The rear of a walk-behind stacker needs one removable cover over its drive and electrics. It is touched and knocked daily and comes off for service. Frame: x forward, y left, z from the floor.

- Steel skirt below, 790 mm wide inside; its back is at x = 52 in the middle, curved to a radius of 2400 mm, with outer corners of 125 mm on the right and 190 on the left; its rim is at z = 268, rising to 322 left of y = 200. M5 threads: right side at x = 234, back at y = -270 and 110 (all z = 279), left rear corner (z = 333).
- Skirt side panels rise from x = 276.
- Next cover begins at x = 374, 797 high. A steel cross bar under the seam carries both covers' edges; it begins at x = 366, its top is at z = 793, and the edge between them is rounded to 8 mm.
- Motor, brake and encoder, 128 across, stand at (208, 190) up to z = 595; their cables loop forward above them, up to z = 740.
- Steering turret swings through the back, z = 360 to 447. For removal over the lowered tiller, leave an opening below it at y = 205 to 270.
- Stop-knob bush, 22 mm, on top at (305, -296); key switch (22 mm) and gauge (16 mm) near (298, -55, 639), on a bezel plate 2 mm thick.
- 400 a year.

A cover this large would need a costly injection tool for 400 pieces a year. I vacuum-form it in yellow ABS over a one-sided mould and cut the large openings on a router, so a change to them costs only a new trimming path.

Forming sets the shape. The sides lean 1.2 degrees to release. Edges are rounded, 14 mm at the crest and 11 at the step, so the sheet doesn't thin to nothing there. The wall is 3.6 mm.

The face bulges round the upright motor and falls back beside it, which also stiffens it. Below, the wall steps out to the skirt; the step lies at 324 mm and rises to 351 round the turret. The turret's slot is 310 × 99 mm, with the gap for the tiller beneath it.

The top slopes 19 degrees toward the operator, with the stop knob on it. Key and gauge sit in a pocket, out of the way of knocks. The gauge's hole is 16.3 mm, since one of 16 mm would leave a 16 mm gauge no play; I ask the bezel's designer to open the bezel's hole from 16 to 16.3 mm too. Edges keep 0.5 mm from rim and side panels, and four 5.5 mm holes take the screws. On the left the face curves forward inside the panel, so I cut it at y = 394.5, which is 0.5 mm from the panel's inner face. Cut at y = 388 to 389, it would end 6 to 7 mm short of the steel and leave an open slot some 400 mm high.

CAD program (CadQuery, mm):

```python
"""Hood."""

import math
import cadquery as cq

Z = cq.Vector(0, 0, 1)
SIDES = (-1, 1)  # right, left
BODY_W, BODY_REAR, BODY_FRONT = 800, 52, 640
REAR_R, RIGHT_R, LEFT_R = 2400, 125, 190  # the left corner follows the drive
SKIRT_T = 5
INSIDE = BODY_W / 2 - SKIRT_T
RIM_Z, HIGH_RIM_Z, RIM_STEP = 268, 322, (136, 200)
PANEL_X = 276
BULKHEAD_TOP = 720
PANEL_ARCS = [((PANEL_X, 330), (289, 525), (326, 718)), ((326, 718), (344, 751), (377, 763)), ((377, 763), (514, 753), (618, BULKHEAD_TOP))]
TAB_W = 20
SIDE_SCREW_X = 234
REAR_SCREW_Y = (-270, 110)
CORNER_SCREW = 25
SCREW_RISE = 11
HOOD_T = 3.6
SEAM = 0.5
HOOD_DRAFT, HOOD_FRONT, HOOD_TOP, HOOD_SLOPE = 1.2, 372, 797, 19
LEDGE_Z, TURRET_LEDGE_Z, LEDGE_STEP, LEDGE_R, CREST_R, COVE_R = 324, 351, (-5, 75), 11, 14, 8
TOWER = [(290, 208, 103, 266, 228, 264), (420, 208, 102, 268, 230, 268), (550, 221, 100, 280, 236, 281), (685, 266, 97, 313, 248, 306), (820, 330, 92, 366, 268, 340)]
SLOT_W, SLOT_Z, SLOT_R = 310, (356, 455), 12
APRON_Y = (205, 270)
POCKET_AT, POCKET_LEAN = (298, -55, 639), (1, -0.25, -0.22)  # the floor follows the wall
BEZEL = [(-52, 8), (32, 42), (38, -48)]  # corners of the key bezel, before rounding
BEZEL_T, KEY_AT, GAUGE_AT, PANEL_HOLE, GAUGE_HOLE = 2, (14, -4), (-15, 7), 22.5, 16.3
STOP_X, STOP_Y = 305, -296
STEER_X, STEER_Y = 208, 190


def sin(degrees):
    return math.sin(math.radians(degrees))


def cos(degrees):
    return math.cos(math.radians(degrees))


def tan(degrees):
    return math.tan(math.radians(degrees))


def place(x, y, z, up):
    """A piece's place: its origin, and where its z points."""
    return cq.Location(cq.Plane((x, y, z), Z.cross(up), up))


def rounded(points, radius, chosen=lambda corner: True):
    """A flat polygon with the chosen corners rounded."""
    face = cq.Face.makeFromWires(cq.Wire.makePolygon([cq.Vector(*point) for point in points], close=True))
    return face.fillet2D(radius, [corner for corner in face.Vertices() if chosen(corner)])


def distances(points):
    """How far along a row of points each of them lies."""
    run = [0.0]
    for a, b in zip(points, points[1:]):
        run.append(run[-1] + (b - a).Length)
    return run


def body_plan(inset, draft, front):
    """The body from above; with a draft its sides open toward the mast."""
    rear, fore = (BODY_W / 2 - inset + (x - SIDE_SCREW_X - TAB_W / 2) * tan(draft) for x in (0, front))
    return (
        cq.Sketch()
        .polygon([(0, -rear), (front, -fore), (front, fore), (0, rear), (0, -rear)])
        .push([(BODY_REAR + REAR_R, 0)])
        .circle(REAR_R - inset, mode="i")
        .reset()
        .vertices(cq.selectors.NearestToPointSelector((0, rear, 0)))
        .fillet(LEFT_R - inset)
        .reset()
        .vertices(cq.selectors.NearestToPointSelector((0, -rear, 0)))
        .fillet(RIGHT_R - inset)
        .reset()
    )


def rear_wall_x(y):
    return BODY_REAR + REAR_R - math.sqrt((REAR_R - SKIRT_T) ** 2 - y * y)


def side_panel(depth, grow=0):
    """The tall part of the skirt's sides, which the covers are trimmed round."""
    panel = cq.Workplane("XZ").moveTo(*PANEL_ARCS[0][0])
    for _, middle, end in PANEL_ARCS:
        panel = panel.threePointArc(middle, end)
    panel = panel.lineTo(BODY_FRONT, BULKHEAD_TOP).lineTo(BODY_FRONT, 0).lineTo(PANEL_X, 0).close()
    return panel.extrude(-depth).translate((-grow, 0, grow))


def rim_profile(lift=0):
    """All that lies under the skirt's rim, from behind; it steps up beside the turret."""
    low, high, (y0, y1) = RIM_Z + lift, HIGH_RIM_Z + lift, RIM_STEP
    outline = [(-BODY_W, 0), (BODY_W, 0), (BODY_W, high), (y1, high), (y0, low), (-BODY_W, low)]
    return rounded([(0, y, z) for y, z in outline], 40, lambda v: 0 < v.Y < BODY_W)


HOOD_CROWN = cq.Plane((HOOD_FRONT, 0, HOOD_TOP), (0, 1, 0), (-sin(HOOD_SLOPE), 0, cos(HOOD_SLOPE)))


def hood_side(x):
    return INSIDE + HOOD_T + (x - SIDE_SCREW_X - TAB_W / 2) * tan(HOOD_DRAFT)


def tower_line(z, middle, radius, valley, wall, corner):
    """Points of the hood's upright face at one height: right corner, wall, valley, the bulge over the motor, left corner."""
    edge, deep = hood_side(corner) - 0.4, valley - middle
    flank = [(valley - 0.2 * deep, radius + 24), (valley - 0.6 * deep, radius + 6), (middle - 0.25 * radius, 0.95 * radius), (middle - 0.74 * radius, 0.66 * radius)]
    points = [(corner, -edge), (wall + 0.45 * (corner - wall), 9 - edge), (wall + 0.08 * (corner - wall), 48 - edge), (wall, -280), (0.78 * wall + 0.22 * valley, -170), (0.25 * wall + 0.75 * valley, -55), (valley, 25),
              *[(x, STEER_Y - y) for x, y in flank], (middle - radius, STEER_Y), *[(x, STEER_Y + y) for x, y in flank[::-1]], (valley, 350), (valley + 8, edge - 14), (valley + 32, hood_side(valley + 32) - 0.4)]
    points = [cq.Vector(x, y, z) for x, y in points]
    run = distances(points)
    spline = cq.Edge.makeSpline(points, [cq.Vector(-1, tan(HOOD_DRAFT), 0), cq.Vector(1, tan(HOOD_DRAFT), 0)], parameters=run, scale=False)
    pieces = [spline.trim(a, b) for a, b in zip(run, run[1:])]
    steps = [(piece.positionAt(k / 3), piece.tangentAt(k / 3)) for piece in pieces for k in range(3)]
    return steps + [(spline.positionAt(1), spline.tangentAt(1))]


def crest(below, above, way, inset):
    """Points of the round edge from the hood's wall, which runs through below and above, over into its top."""
    normal = HOOD_CROWN.zDir
    top, rise = HOOD_CROWN.origin - normal * inset, (above - below).normalized()
    corner = below + rise * ((top - below).dot(normal) / rise.dot(normal))
    over = way.cross(rise).cross(normal).cross(normal).normalized() * -1
    leg = (CREST_R - inset) * math.tan(rise.getAngle(over) / 2)
    return [corner - rise * (leg * (1 - t) ** 2) + over * (leg * t**2) for t in (0, 0.25, 0.5, 0.75, 1)]


def tower(inset):
    """The hood's upright part, so much under its outer face."""
    front, lines = HOOD_FRONT + 40, [tower_line(*row) for row in TOWER]
    run = distances([point for point, _ in lines[2]])
    columns = []
    for column in zip(*lines):
        points = []
        for k, (point, way) in enumerate(column):
            inward, rise = way.cross(Z), column[min(k + 1, len(column) - 1)][0] - column[max(k - 1, 0)][0]
            points.append(point + inward * (inset * math.hypot(1, rise.dot(inward) / rise.z)))
        columns.append(points[:-1] + crest(*points[-2:], (column[-1][1] + column[-2][1]).normalized(), inset))
    sections = []
    for k, points in enumerate(zip(*columns)):
        right, left = (cq.Vector(1, s * tan(HOOD_DRAFT), tan(HOOD_SLOPE) * (k >= len(TOWER) - 1)) for s in SIDES)
        face = cq.Edge.makeSpline(list(points), [right.normalized() * -1, left.normalized()], parameters=run, scale=False)
        ends = [p + way * (front - p.x) for p, way in ((points[-1], left), (points[0], right))]
        sections.append(cq.Wire.assembleEdges([face, *(cq.Edge.makeLine(a, b) for a, b in zip([points[-1], *ends], [*ends, points[0]]))]))
    # each loft gives four faces round the tower, before any end faces
    wall, edge = (cq.Solid.makeLoft(part).Faces()[:4] for part in (sections[:len(TOWER)], sections[len(TOWER) - 1:]))
    bottom, top = (cq.Face.makeFromWires(section) for section in (sections[0], sections[-1]))
    return cq.Solid.makeSolid(cq.Shell.makeShell([bottom, *wall, *edge, top]))


def ledge(inset):
    """The hood's step, which rises round the turret and falls a little to the rear."""
    (y0, y1), low, high = LEDGE_STEP, LEDGE_Z, TURRET_LEDGE_Z
    outline = [(-BODY_W, 200), (BODY_W, 200), (BODY_W, high), (y1, high), (y0, low), (-BODY_W, low)]
    profile = rounded([(STEER_X, y, z) for y, z in outline], 100, lambda v: abs(v.Y) < BODY_W)
    if inset:
        profile = cq.Face.makeFromWires(profile.outerWire().offset2D(-inset)[0])
    slide = cq.Vector(cos(HOOD_DRAFT), 0, sin(HOOD_DRAFT)) * 300
    plan = (
        cq.Workplane("XY", origin=(0, 0, RIM_Z - 30))
        .placeSketch(body_plan(SKIRT_T - HOOD_T + inset, HOOD_DRAFT, HOOD_FRONT + 29))
        .extrude(200)
    )
    return (
        cq.Workplane(obj=cq.Solid.extrudeLinear(profile, slide))
        .union(cq.Workplane(obj=cq.Solid.extrudeLinear(profile, slide * -1)))
        .intersect(plan)
        .faces()
        .filter(lambda face: abs(face.normalAt().z) < 0.01 and face.Center().x < HOOD_FRONT)
        .edges()
        .filter(lambda edge: edge.BoundingBox().zmin > RIM_Z)
        .fillet(LEDGE_R - inset)
        .val()
    )


def met(body, start, way):
    """Where a line from outside first meets a body, and where the body faces there."""
    line = cq.Edge.makeLine(start, start + way * 100)
    point = min((v.Center() for v in line.intersect(body).Vertices()), key=lambda hit: (hit - start).Length)
    return point, body.facesIntersectedByLine(start, way)[0].normalAt(point)


def cove(inset):
    """The blend from the ledge up into the tower, which runs out at both sides."""
    step, upright = ledge(0), tower(0)
    columns, sections = tower_line(*TOWER[0])[4:-4], []
    for k, (point, way) in enumerate(columns):
        wall = way.cross(Z)
        floor, up = met(step, point - wall * COVE_R + Z * 100, Z * -1)
        middle = met(upright, floor + Z * (COVE_R / up.z), wall)[0] - wall * COVE_R
        r = COVE_R + inset + (5 if k in (0, len(columns) - 1) else 0.3)
        arc = cq.Edge.makeThreePointArc(middle + wall * r, middle + (wall - up).normalized() * r, middle - up * r)
        corner = middle + (wall - up) * (1.2 * r)
        sections.append(cq.Wire.assembleEdges([arc, *(cq.Edge.makeLine(end, corner) for end in (arc.endPoint(), arc.startPoint()))]))
    return cq.Solid.makeLoft(sections)


def bezel_outline(grow):
    return rounded(BEZEL[::-1], 17).outerWire().offset2D(grow)[0]


def hood_body(inset):
    """Tower, ledge and cove, with the key's pocket."""
    grow = 3 + inset * tan(25)
    pocket = cq.Solid.makeLoft([
        bezel_outline(grow + out * tan(40)).moved(cq.Location(POCKET) * cq.Location((0, 0, inset - out)))
        for out in (0, 50)
    ])
    body = tower(inset).fuse(ledge(inset), cove(inset)).clean()
    return cq.Workplane(obj=body).cut(cq.Workplane(obj=pocket))


def turret_slot():
    return (
        cq.Workplane("XY", origin=(0, STEER_Y, sum(SLOT_Z) / 2))
        .box(BODY_FRONT, SLOT_W, SLOT_Z[1] - SLOT_Z[0], centered=(False, True, True))
        .edges("|X")
        .fillet(SLOT_R)
    )


def on_tab(x, y, rim, out):
    return place(x, y, rim + SCREW_RISE, out)


def rear_normal(y):
    return cq.Vector(rear_wall_x(y) - BODY_REAR - REAR_R, y, 0).normalized()


CORNER = cq.Vector(BODY_REAR + REAR_R - math.sqrt((REAR_R - LEFT_R) ** 2 - (BODY_W / 2 - LEFT_R) ** 2), BODY_W / 2 - LEFT_R, 0)  # middle of the left corner
CORNER_WAY = cq.Vector(-sin(CORNER_SCREW), cos(CORNER_SCREW), 0)
CORNER_TAB = CORNER + CORNER_WAY * (LEFT_R - SKIRT_T + 0.1)
HOOD_TABS = [on_tab(SIDE_SCREW_X, HOOD_T - hood_side(SIDE_SCREW_X), RIM_Z, cq.Vector(-sin(HOOD_DRAFT), -cos(HOOD_DRAFT), 0)), on_tab(CORNER_TAB.x, CORNER_TAB.y, HIGH_RIM_Z, CORNER_WAY),
             *[on_tab(rear_wall_x(y), y, RIM_Z, rear_normal(y)) for y in REAR_SCREW_Y]]
STOP_SEAT = place(STOP_X, STOP_Y, HOOD_TOP - (HOOD_FRONT - STOP_X) * tan(HOOD_SLOPE), HOOD_CROWN.zDir)
POCKET = cq.Plane(POCKET_AT, Z.cross(cq.Vector(*POCKET_LEAN)), POCKET_LEAN)
KEY_SEAT_AT, GAUGE_SEAT_AT = (cq.Location(POCKET) * cq.Location((x, y, -BEZEL_T)) for x, y in (KEY_AT, GAUGE_AT))


def panel_cut(side):
    """The floor of the hood's cut round a side panel: square to the hood's right side, and on the left along the steel."""
    if side > 0:  # here the face curves forward inside the panel, and ends a seam from it
        return cq.Location((0, INSIDE - SEAM, 0))
    return cq.Location((HOOD_FRONT, side * (INSIDE - 8), 0)) * cq.Location((0, 0, 0), (0, 0, 1), -HOOD_DRAFT) * cq.Location((-HOOD_FRONT, 0, 0))


hood = (
    hood_body(0)
    .cut(hood_body(HOOD_T))
    .cut(cq.Workplane("XY", origin=(HOOD_FRONT, 0, 0)).box(100, 2 * BODY_W, 2 * HOOD_TOP, centered=(False, True, False)))
    .cut(cq.Workplane(obj=cq.Solid.extrudeLinear(rim_profile(SEAM), cq.Vector(BODY_FRONT, 0, 0))))
    .cut(turret_slot())
    .cut(cq.Workplane("XY", origin=(0, APRON_Y[0], RIM_Z)).box(STEER_X, APRON_Y[1] - APRON_Y[0], SLOT_Z[0] + 10 - RIM_Z, centered=False))
)
for s in SIDES:
    hood = hood.cut(cq.Workplane(obj=side_panel(20 * s, SEAM).val().moved(panel_cut(s))))
for d, seats in ((5.5, HOOD_TABS), (PANEL_HOLE, [STOP_SEAT, KEY_SEAT_AT]), (GAUGE_HOLE, [GAUGE_SEAT_AT])):
    for seat in seats:
        hood = hood.cut(cq.Workplane(obj=cq.Solid.makeCylinder(d / 2, 16, cq.Vector(0, 0, -8)).moved(seat)))

result = hood
```
